Behind the auger of a dredging robot, a trough of 5 mm mild steel ends in a straight lip. The lip points forward and down at 45 degrees when the head is level, and lies 500 mm wide between two side plates. Design the edge that lengthens this lip and scrapes up what the auger leaves.

The lip's upper face guides sediment into the trough, and your piece must carry that face on without a step. The head can go down 16 degrees further. The edge should then come close to the tracks' level, which asks for 20 to 30 mm beyond the lip.

It grinds through sand and gravel all day. Reckon with 2 kN when it meets a stone about 100 mm wide. We fit 40 a year.

Sand would soon eat mild steel here, so the edge is wear plate of 450 HB. It is 5 mm thick like the lip, which keeps both faces flush, and 25 mm deep by 500 mm long. A laser cuts the strip.

A stone pushing with 2 kN over 100 mm bends the weld with 20 N/mm × 25 mm / 4.2 mm² = 120 MPa. That is acceptable for the mild steel of the lip, which is the weaker side. A deeper edge would raise it in proportion.

The lower face is bevelled at 25 degrees. With the head fully down the lip stands at 45 + 16 = 61 degrees. A bevel on the upper face would stand at 61 + 25 = 86, and sediment would bank up against it instead of riding into the trough. So the strip is welded in with the bevel below. The upper face runs on flat to the tip, and the bevel still rises from the bed at 61 - 25 = 36 degrees. The bevel stops at a land 1 mm thick, since a knife edge would chip on gravel. The corner between the land and the flat face is broken 0.3 mm for the hands that clean the hood. Both are done on a grinder, and no milling is needed. Wear plate of this hardness can crack beside a weld, so it is joined to the hood dry and with low-hydrogen wire.

The part in build123d (millimetres):

```python
"""Cutting edge."""

import math
from build123d import *

EDGE_BREAK = 0.3  # x 45 degrees, on the cut edges that a hand meets of pieces too large for the tumbler
HOOD_T = 5
HOOD_IN = 250
EDGE_W = 25
EDGE_LAND = 1
EDGE_BEVEL = 25  # on the lower face; the upper one, at z = HOOD_T, carries the trough on


def outline(*corners, bevel=False):
    """A face through corners (x, y) or (x, y, size); the size is a radius, or with bevel a chamfer."""
    points, edges, ends = [Vector(*c[:2]) for c in corners], [], []
    for k, (corner, here) in enumerate(zip(corners, points)):
        back, on = (points[k - 1] - here).normalized(), (points[(k + 1) % len(points)] - here).normalized()
        size, half = corner[2] if len(corner) > 2 else 0, math.radians(back.get_angle(on)) / 2
        reach = size if bevel else size / math.tan(half)
        ends.append((here + back * reach, here + on * reach))
        if size:
            crown = here + (back + on).normalized() * (size / math.sin(half) - size)
            edges.append(Edge.make_line(*ends[-1]) if bevel else Edge.make_three_point_arc(ends[-1][0], crown, ends[-1][1]))
    edges += [Edge.make_line(a[1], b[0]) for a, b in zip(ends, ends[1:] + ends[:1]) if (a[1] - b[0]).length > 1e-5]
    face = Face(Wire.combine(edges, 1e-4)[0])
    return face if face.normal_at().Z > 0 else -face


with BuildPart() as edge:
    with BuildSketch(Plane.YZ):
        add(outline((0, 0), (EDGE_W - (HOOD_T - EDGE_LAND) / math.tan(math.radians(EDGE_BEVEL)), 0), (EDGE_W, HOOD_T - EDGE_LAND),
            (EDGE_W, HOOD_T), (0, HOOD_T)))
    extrude(amount=HOOD_IN, both=True)
    chamfer(edge.edges().group_by(Axis.Y)[-1].sort_by(Axis.Z)[-1], EDGE_BREAK)

result = edge.part
```
